A screw pushes the mower's alternator away from the engine to tighten its belt. Give that screw something to react against.

It is an M8 × 80 hexagon screw, lying fore and aft, 11 mm above the steel engine plate. Its head bears on the alternator's ear. Distances behind the engine's axis: with the belt slack, the head's inner face comes to 141 mm; a stiffening rib has its rear face at 105 mm, and a 10 mm hole that lets the screw's end pass. A 4 mm lock nut must also fit between, on the rib's side.

The belt pulls the alternator with about 300 N, halfway between its hinge and the screw, so the screw carries 150 N. The engine shakes the plate all day. One per machine, 1,500 a year.

Strength hardly matters here: 150 N at 11 mm height gives 1,650/(28 × 8²/6) = 5.5 MPa at the foot. The thread sets the thickness. A plate of 8 mm gives the M8 screw one diameter of engagement, and it fits the 36 mm of free length together with the lock nut.

The lug is 28 mm wide, so the weld to the engine plate is long enough to stand the shaking. It rises 13 mm above the screw's axis, which leaves 9 mm of metal over the thread. The two top corners have a 6 mm radius.

I cut it from S235, which welds easily to the plate. The blank is laser-cut and the hole is drilled and tapped. It is then tumbled and welded bare to the engine plate, since a coat would burn and make the weld porous. The plate is itself welded to the mower's deck, so the whole deck is powder-coated after its last weld, with the thread masked, because the screw must still turn freely when the belt needs tightening.

The part in CadQuery (millimetres):

```python
"""Jack lug. Tapped M8 for the screw that tightens the belt.

The origin is on the screw's axis, at mid-thickness; z runs along the screw and y points up, so the foot on the engine plate is at y = -11.
"""

import cadquery as cq

THICK = 8  # one thread diameter
JACK_Z = 11

lug = (
    cq.Workplane("XY")
    .polyline([(-14, -JACK_Z), (14, -JACK_Z), (14, 13), (-14, 13)])
    .close()
    .extrude(THICK / 2, both=True)
    .edges("|Z and >Y")
    .fillet(6)
    .cut(cq.Workplane("XY").circle(4).extrude(THICK / 2, both=True))
)

result = lug
```
